Where a robot vacuum cleaner's dust bin sits on its fan, the joint must be airtight or the suction is lost.

Requirements:
- The fan's cover has an air hole of 44 mm, surrounded by a flat land out to 55 mm, at a height of 39.2 mm.
- The bin's flat underside comes down to 42.7 mm, with a hole of 44 mm on the same axis.
- The surrounding shell has an opening of 56 mm.
- Take up a height error of 1 mm between the two.
- The owner lifts the bin out after most runs; the part stays on the fan.
- Push the bin up with no more than about 5 N.
- Pressure 300 Pa, dry dust. 100,000 a year.

The gap is 42.7 − 39.2 = 3.5 mm and may vary by 1 mm. A hard gasket can't follow that at 5 N, so I take soft EPDM foam, 5 mm thick, with half-closed cells, as sold for air seals. Open cells would let air through the ring; the air shut in closed ones would push back with tens of kPa at a squeeze of 50%, and 10 kPa on this ring are already 8.6 N. The foam is squeezed by 30% in the nominal gap, still by 10% when the gap is 1 mm too large, and by 50% when it is 1 mm too small.

The ring covers the whole land, 44 mm inside and 55 outside, so it is 5.5 mm wide. That is a little more than its height, and it won't roll over when the bin is set down slightly askew. It also leaves the air hole full size.

Its area is 855 mm². Foam that pushes back with 5 kPa when squeezed by 50% lifts the bin with about 4 N at most. Above 5.8 kPa it would pass 5 N, so the foam is ordered by its pressure at 50%. The ring is flat, so a steel-rule die cuts it from sheet, and it is glued to the fan's cover.

The model, in FreeCAD:

```python
"""Fan seal, drawn unsqueezed. z = 0 is its underside, which lies on the fan's cover at the brief's height of 39.2 mm."""

import FreeCAD as App
import Part
from FreeCAD import Vector

FAN_SEAL_T = 5
SEAL_W = 5.5
FAN_EYE_D = 44

seal = Part.makeCylinder(FAN_EYE_D / 2 + SEAL_W, FAN_SEAL_T).cut(Part.makeCylinder(FAN_EYE_D / 2, FAN_SEAL_T))

result = seal
Part.show(result)
```
